This is the outer skin of the right side wall of an underwater arm's upper link, and it stiffens a 15 mm polyethylene plate. From the shoulder pivot, with x along the arm, 24 mm nuts come through at (0, 0) and (310, 0) and 16 mm stub heads at (217, 38) and (100.5, −40.5); M4 screws hold steel flanges behind it, three on an 18 mm radius round each pivot, the first at 47° and 107°, and one 14 mm to each side of each stub along x. The plate has radii of 29 mm round the pivots and 16.5 mm round the stubs, with a straight edge from each stub to the nearer pivot and a hollow one of 298 mm radius to the farther; nothing may stand proud of the skin or the plate's edge, and each stub pushes along the arm with up to 2.3 kN; 30 a year, light, for seawater.

Light and stiff in its own plane means sheet with windows, and 30 a year without tooling means laser cutting. The sheet is 3 mm stainless 316, thick enough to sink M4 countersunk heads flush in its outer face.

Its edge stays 2 mm inside the plate's, so the plastic takes the knocks. Four windows leave a rim of at least 12 mm and ribs of 10 to 11 mm, one of them a diagonal between the two stubs. A rib of 10 × 3 mm under the full 2.3 kN sees 77 MPa.

No window comes within 14 mm of a stub's centre. The openings for nuts and stub heads have 0.2 mm of play in diameter, and ten countersunk holes take the flanges' screws. Window corners are rounded to 2 mm.

The part in FreeCAD (millimetres):

```python
"""Right truss."""

import math

import FreeCAD as App
import Part
from FreeCAD import Vector

ARM_LENGTH = 310
SHOULDER_SEAT = (217, 38)
ELBOW_SEAT = (100.5, -40.5)
CLEAR = {2: 2.4, 3: 3.4, 4: 4.5, 5: 5.5, 6: 6.6}
TRUSS_T = 3
TRUSS_INSET = 2
STUB_HEAD_D = 16
STUB_SCREW_X = 14
PIVOT_NUT_D = 24
PIVOT_SCREW_R = 18
SEAT_PLAY = 0.1
TRUSS_RIM = 14
CHEEK_END_R, CHEEK_SEAT_R, CHEEK_COVE_R = 29, 16.5, 298
ARM_PIVOTS = (((0, 0), 47), ((ARM_LENGTH, 0), 107))  # place, and the angle of the first of three screws
ARM_WINDOWS = (
    ((28, -3), (96, -32), (96, 30), (28, 30)),
    ((106, -32), (184, 21.5), (106, 29)),
    ((136, -24.5), (216, -31), (216, 30)),
    ((226, -30), (283, -30), (283, 7), (226, 29)),
)


def polar(radius, angle, centre=(0, 0)):
    return centre[0] + radius * math.cos(math.radians(angle)), centre[1] + radius * math.sin(math.radians(angle))


def turned(vector, angle):
    return App.Rotation(Vector(0, 0, 1), angle).multVec(vector)


def on_level(z, points):
    return [Vector(x, y, z) for x, y in points]


def hole(place, d, depth, lead=0, way=1):
    """way: 1 or -1, the z direction out of the face."""
    out = Vector(0, 0, way)
    drill = Part.makeCylinder(d / 2, depth, place - out * depth, out)
    if lead:
        drill = drill.fuse(Part.makeCone(d / 2, d / 2 + lead, lead, place - out * lead, out))
    return drill


def sunk(place, d, depth, way=1):
    """For a countersunk screw, ISO 10642."""
    return hole(place, CLEAR[d], depth, 1.13 * d - CLEAR[d] / 2, way)


def polygon(points):
    corners = on_level(0, points)
    return Part.Face(Part.makePolygon(corners + corners[:1]))


def round_corners(sketch, radius):
    """Windows and pockets as a cutter of that radius leaves them."""
    faces = []
    for face in sketch.Faces:
        faces += face.makeOffset2D(-radius).makeOffset2D(radius).Faces
    return faces


def pivot_screws(centre, angle):
    return [polar(PIVOT_SCREW_R, angle + 120 * k, centre) for k in range(3)]


def stub_screws(centre):
    return [(centre[0] + side * STUB_SCREW_X, centre[1]) for side in (-1, 1)]


ARM_PIVOT_SCREWS = [p for pivot in ARM_PIVOTS for p in pivot_screws(*pivot)]
ARM_SCREWS = ARM_PIVOT_SCREWS + stub_screws(SHOULDER_SEAT) + stub_screws(ELBOW_SEAT)


def deck_holes(z, pivots, seats):
    holes = [hole(p, PIVOT_NUT_D + 2 * SEAT_PLAY, z) for p in on_level(z, pivots)]
    holes += [hole(p, STUB_HEAD_D + 2 * SEAT_PLAY, z) for p in on_level(z, seats)]
    return holes


def truss(outline, windows, pivots, seats, screws, outer):
    """outer: 1 or -1, the face that is countersunk."""
    part = outline.extrude(Vector(0, 0, TRUSS_T))
    cutters = [window.extrude(Vector(0, 0, TRUSS_T)) for window in windows]
    cutters += deck_holes(TRUSS_T, pivots, seats)
    cutters += [sunk(p, 4, TRUSS_T, outer) for p in on_level(TRUSS_T * (outer > 0), screws)]
    for cutter in cutters:
        part = part.cut(cutter)
    return part


def arm_outline(grow=0):
    """Round ends and two round seats, joined in turn by a straight and a hollow edge."""
    rounds = [
        (Vector(0, 0, 0), CHEEK_END_R),
        (Vector(*ELBOW_SEAT, 0), CHEEK_SEAT_R),
        (Vector(ARM_LENGTH, 0, 0), CHEEK_END_R),
        (Vector(*SHOULDER_SEAT, 0), CHEEK_SEAT_R),
    ]
    ends = []
    sides = []
    for k, ((a, ra), (b, rb)) in enumerate(zip(rounds, rounds[1:] + rounds[:1])):
        way, far = (b - a).normalize(), (b - a).Length
        if k % 2:
            da, db = ra + CHEEK_COVE_R, rb + CHEEK_COVE_R
            centre = a + turned(way, -math.degrees(math.acos((da**2 + far**2 - db**2) / (2 * da * far)))) * da
            start = a + (centre - a).normalize() * (ra + grow)
            end = b + (centre - b).normalize() * (rb + grow)
            middle = centre + ((start + end) * 0.5 - centre).normalize() * (CHEEK_COVE_R - grow)
            sides.append(Part.Arc(start, middle, end).toShape())
        else:
            out = turned(way, -math.degrees(math.acos((ra - rb) / far)))
            start, end = a + out * (ra + grow), b + out * (rb + grow)
            sides.append(Part.LineSegment(start, end).toShape())
        ends.append((start, end))
    edges = []
    for k, (centre, radius), out in zip(range(4), rounds, ((-1, 0), (0, -1), (1, 0), (0, 1))):
        middle = centre + Vector(*out, 0) * (radius + grow)
        edges += [Part.Arc(ends[k - 1][1], middle, ends[k][0]).toShape(), sides[k]]
    return Part.Face(Part.Wire(edges))


def arm_windows():
    rim = arm_outline(-TRUSS_RIM)
    windows = []
    for corners in ARM_WINDOWS:
        window = polygon(corners).common(rim)
        for seat in on_level(0, (SHOULDER_SEAT, ELBOW_SEAT)):
            circle = Part.Circle(seat, Vector(0, 0, 1), TRUSS_RIM).toShape()
            window = window.cut(Part.Face(Part.Wire([circle])))
        windows += round_corners(window, 2)
    return windows


outer = 1

result = truss(arm_outline(-TRUSS_INSET), arm_windows(), [p for p, _ in ARM_PIVOTS], [SHOULDER_SEAT, ELBOW_SEAT], ARM_SCREWS, outer)
Part.show(result)
```
